Two quarter-turn catches hold down a drone's battery hatch. This is the piece that reaches under the fixed frame and pulls.

- Driven by a 5.2 mm square on the knob's shaft, and held on it by a 9 mm washer and a screw.
- Its top face squeezes an 8 x 2 mm O-ring round the shaft against the hatch, 1.6 mm above, to keep rain out.
- Turns 90° by hand. Shut, it lies under a flat seat that runs from 17 to 26 mm from the axis.
- The seat stands 0.2 mm lower than the piece's unloaded top face. Just before it comes a ridge another 0.4 mm lower.
- Pull when shut: 10 to 15 N. It must pass the ridge thousands of times without taking a set.
- A rib stands about 24 mm from the axis, at the same depth.
- Outdoors, in rain.
- 200 a year.

The travel is only 0.2 mm, so the pull has to come from the piece's own bending. I make it a flat leaf spring, laser-cut from 0.8 mm stainless 301 in spring temper, which also stands the rain.

The arm is 6 mm wide and reaches 23 mm, just short of the rib. From the washer to the seat's near edge 12.5 mm is free to bend. Stiffness is 3EI/L³ = 3 x 190,000 x 0.256 / 12.5³ = 75 N/mm, so 0.2 mm gives 15 N, the top of the range, and the ridge, at 0.6 mm, 45 N. Stress at the ridge is about 875 MPa, which is why soft sheet won't do.

A 13 mm disc covers the O-ring, which is 12 mm across, and leaves 2.7 mm of metal at the corners of the square hole. The hole is 5.3 mm, to slip over the shaft. Fillets of 4 mm lead from disc to arm, where bending is greatest.

CAD program (build123d, mm):

```python
"""Catch cam. A leaf spring: it pulls the hatch down with 15 N, and takes 45 N to pass the ridge"""

from build123d import *

CAM_T, CAM_W, CAM_REACH, CAM_SQUARE = 0.8, 6, 23, 5.2

with BuildPart() as cam:
    with BuildSketch() as flat:
        Circle(6.5)
        SlotCenterPoint(((CAM_W / 2 - CAM_REACH) / 2, 0), (0, 0), CAM_W)
        fillet(flat.vertices().filter_by_position(Axis.X, -7, -5), 4)
        Rectangle(CAM_SQUARE + 0.1, CAM_SQUARE + 0.1, mode=Mode.SUBTRACT)
    extrude(amount=CAM_T)

result = cam.part
```
